- Joins a 13 mm drill chuck to the spindle of a drill press. Users remove it with the chuck when they fit taper-shank drills.
- Datum: the mouth of the spindle's socket, at its lower end.
- Above: a Morse 2 socket, 17.780 mm at the mouth, narrowing 0.04995 mm per mm, 67 mm deep. A cross slot 6.6 mm wide, from 58 to 86 mm, takes a tang and the drift that drives the arbor out.
- Below: the chuck's B16 seat, 15.733 mm at its mouth, same taper, 27 mm deep. The chuck's back face lies 14.5 mm below the datum.
- Load: 1,000 N of thrust upward with 6.9 N m, at up to 2,509 rpm.
- Yearly need: 5,000.
- Dry workshop, chips, some cutting fluid.

Two self-holding tapers back to back do the job without a screw, and drill thrust pushes both further home. The arbor is turned from C45 and hardened, because it is knocked out and refitted often. Both tapers are then ground in one holding, between centres, which keeps the chuck true to the spindle. Plain ends would give the centres no seat, so each end has a 60° centre hole, 1.6 mm with a 3.35 mm mouth, drilled before hardening; in the tang it leaves 1.5 mm on each side.

The Morse cone starts 5 mm below the socket's mouth and ends 60 mm inside. The B16 cone goes 24 mm into the chuck, 3 mm short of its floor, and continues 6.5 mm outside it. Neither cone can bottom before it grips.

A 2 mm groove between them lets the grinding wheel run out. At its 14.4 mm diameter the torque gives 16 × 6,900 / (π × 14.4³) = 12 MPa.

The tang is 6.3 mm thick and ends at 75 mm, which leaves 11 mm of the slot above it for the drift.

CAD program (CadQuery, mm):

```python
"""Arbor. Morse 2 with tang above z = 0, B16 below."""

import cadquery as cq

SPINDLE_NOSE = -32
MT2_D, MT2_TAPER, MT2_L, MT2_TANG = 17.78, 0.04995, 75, 6.3  # Morse taper 2, DIN 228
TANG_L = 16
TANG_R = 3
TAPER_GRIP = 0.02
B16_D, B16_L = 15.733, 24  # chuck taper B16, DIN 238
CHUCK_BACK = -46.5
ARBOR_NECK_D, ARBOR_NECK_Z, MORSE_Z, TANG_D = 14.4, (-8, -6), (-5, 60), 13.5  # from the spindle's nose
ARBOR_END = CHUCK_BACK - SPINDLE_NOSE - B16_L
ARBOR_MORSE = [((MT2_D + TAPER_GRIP - z * MT2_TAPER) / 2, z) for z in MORSE_Z]
ARBOR_B16 = [((B16_D + TAPER_GRIP - (ARBOR_END + B16_L - z) * MT2_TAPER) / 2, z) for z in (ARBOR_END + 1, ARBOR_NECK_Z[0])]
CENTRE_D, CENTRE_MOUTH, CENTRE_DEEP = 1.6, 3.35, 2.9  # 60 degree centre holes for grinding, DIN 332 form A
CENTRE = [(CENTRE_MOUTH / 2, 0), (CENTRE_D / 2, (CENTRE_MOUTH - CENTRE_D) / 2 * 3 ** 0.5),
          (CENTRE_D / 2, CENTRE_DEEP), (0, CENTRE_DEEP + CENTRE_D / 2 / 3 ** 0.5)]  # radius, and depth from the end

neck, tang, (low, high) = ARBOR_NECK_D / 2, TANG_D / 2, ARBOR_NECK_Z
arbor = (
    cq.Workplane("XZ")
    .polyline([
        *[(r, ARBOR_END + deep) for r, deep in CENTRE[::-1]], (ARBOR_B16[0][0] - 0.6, ARBOR_END), *ARBOR_B16,
        (neck, low), (neck, high), (ARBOR_MORSE[0][0] - 0.5, high), *ARBOR_MORSE,
        (tang, MORSE_Z[1] + 1), (tang, MT2_L - 2), (tang - 1.25, MT2_L), *[(r, MT2_L - deep) for r, deep in CENTRE],
    ])
    .close()
    .revolve(360, (0, 0), (0, 1))
)
for side in (-1, 1):
    flat = (
        cq.Workplane("YZ")
        .moveTo(side * MT2_TANG / 2, MT2_L)
        .lineTo(side * MT2_TANG / 2, MT2_L - TANG_L + TANG_R)
        .tangentArcPoint((side * (MT2_TANG / 2 + TANG_R), MT2_L - TANG_L), relative=False)
        .lineTo(side * 10, MT2_L - TANG_L)
        .lineTo(side * 10, MT2_L)
        .close()
        .extrude(10, both=True)
    )
    arbor = arbor.cut(flat)

result = arbor
```
